Swinging carriers on a fixed steel post are kept from falling by friction, and a disc spring at the post's end supplies the pressure; this part closes that end and holds the spring down. The post ends in a nose 25 mm across with a 19 mm bore, which must stay open for a bolt with an 18 mm head deep inside it. Round the nose lies the spring, 50 x 25.4 x 2 mm and 3.4 mm high when free, on a washer of 56 mm; it gives 5,250 N when pressed level with the nose's end. Service staff take the part off with a hand tool in a clean room. The need is 100 a year.

The bolt's head needs the 19 mm bore, and 19 mm is also the tapping size of M20 x 1. So the cap carries its own threaded stem, which screws into the bore's mouth, and no second screw is needed. A coarse M20 would want a smaller hole than the bolt allows.

The head seats on the nose's end, which sets the spring's height without measuring. Tightened to 40 N m, the stem pulls with about 40 / (0.2 x 0.020) = 10 kN, nearly twice the spring's 5,250 N, so the seat stays shut. The stem is 14 mm long, with a relief 2 mm long under the head so that the thread runs out before the seat.

The head is 62 mm across and 10 mm thick, wide enough to cover spring and washer. Two flats 50 mm apart, 6 mm deep, take a spanner. It is turned from both ends in stainless 303, which needs only passivating, and the flats are milled.

CAD program (OpenSCAD, mm):

```openscad
// Rear pivot cap. A spanner draws it down on the post's end.

$fn = 96;
eps = 0.01;

PIVOT_CAP_D = 62;
POST_CAP_T = 10;

// the rear pivot cap screws into its post's bore
REAR_CAP_THREAD = 20;
REAR_CAP_STEM = 14;
REAR_CAP_RELIEF = [18.4, 2];  // diameter, height
REAR_CAP_FLATS = [50, 6];     // across, depth

function cap_outside(diameter) = [
    [diameter / 2, 0],
    [diameter / 2, POST_CAP_T - 2],
    [diameter / 2 - 2, POST_CAP_T]
];

REAR_CAP_SHANK = [
    [REAR_CAP_THREAD / 2 - 1, -REAR_CAP_STEM],
    [REAR_CAP_THREAD / 2, 1 - REAR_CAP_STEM],
    [REAR_CAP_THREAD / 2, -REAR_CAP_RELIEF[1]],
    [REAR_CAP_RELIEF[0] / 2, -REAR_CAP_RELIEF[1]],
    [REAR_CAP_RELIEF[0] / 2, 0]
];

module rear_pivot_cap() {
    across = REAR_CAP_FLATS[0];
    depth = REAR_CAP_FLATS[1];

    difference() {
        rotate_extrude()
            polygon(concat(
                [[0, -REAR_CAP_STEM]],
                REAR_CAP_SHANK,
                cap_outside(PIVOT_CAP_D),
                [[0, POST_CAP_T]]
            ));

        for (way = [-1, 1])
            translate([0, way * (across + PIVOT_CAP_D) / 2, POST_CAP_T - depth / 2 + eps / 2])
                cube([PIVOT_CAP_D, PIVOT_CAP_D, depth + eps], center = true);
    }
}

rear_pivot_cap();
```
